Barrels, lifts, chamber and optics of our metal printer all hang on one 20 mm aluminium deck. It rests on the frame at four points, and this part is the support at each of them: 240 a year for 60 machines.

The frame is welded from 30 x 30 mm steel tube with 4 mm corner radii, so its rail tops are neither level nor flat. The deck's underside must lie 20 mm above them. Seen from the front left support, the others are 396 mm to the right, 300 mm to the rear, and both together. At each one an M8 x 35 screw comes down through the deck. A post of the frame stands behind the rear left support: its front face is 35 mm behind the screw's axis, and it rises 425 mm above the deck's underside.

The four seats must share one plane, or tightening the screws will twist the deck and everything aligned on it. For strength, let a single support carry the whole machine's 240 kg.

Levelling is the real task here, and it can only be done after welding. Each pad is a piece of S235 flat bar, sawn with some stock on top and welded to its rail. The four are then faced in one plane on the finished frame, and drilled and tapped there too, so that welding cannot shift the holes. The post is only 15 mm behind the rear left pad, too close for a milling head from above. So a horizontal boring mill faces all four from the front with the side of its cutter, reaching some 390 mm in over the front rail, and the hole in that pad is made with an angle drill.

The finished block is 20 mm wide, 40 mm along the rail and 20 mm high. The width stays on the flat of the tube, which is 30 - 2 x 4 = 22 mm.

The M8 thread goes right through. For the tap to run out, the 6.8 mm drill goes on through the rail's 3 mm wall. A 35 mm screw through the 20 mm deck engages 15 mm of it, and ends 5 mm above the rail.

With a 9 mm hole in the deck, the seat is 736 mm². The whole machine on one pad gives 240 x 9.81 / 736 = 3.2 MPa. The pads are powder-coated with the frame, but their seats and threads stay bare.

The part in OpenSCAD (millimetres):

```openscad
// Deck pad. The origin is the middle of its seat, under the deck; y runs along the rail.
// TABLE_TOP (the rail's top) and DECK_Z are heights above the floor.

$fn = 96;

eps = 0.01;

TABLE_TOP = 505;
DECK_Z = [525, 545];
DECK_BOLT_D = 8;

height = DECK_Z[0] - TABLE_TOP;

// A box between three pairs of levels.
module block(x, y, z) {
    translate([x[0], y[0], z[0]])
        cube([x[1] - x[0], y[1] - y[0], z[1] - z[0]]);
}

// A cylinder on the z axis.
module disc(d, z) {
    translate([0, 0, z[0]])
        cylinder(d = d, h = z[1] - z[0]);
}

difference() {
    block([-10, 10], [-20, 20], [-height, 0]);
    disc(DECK_BOLT_D, [-height - eps, eps]);
}
```
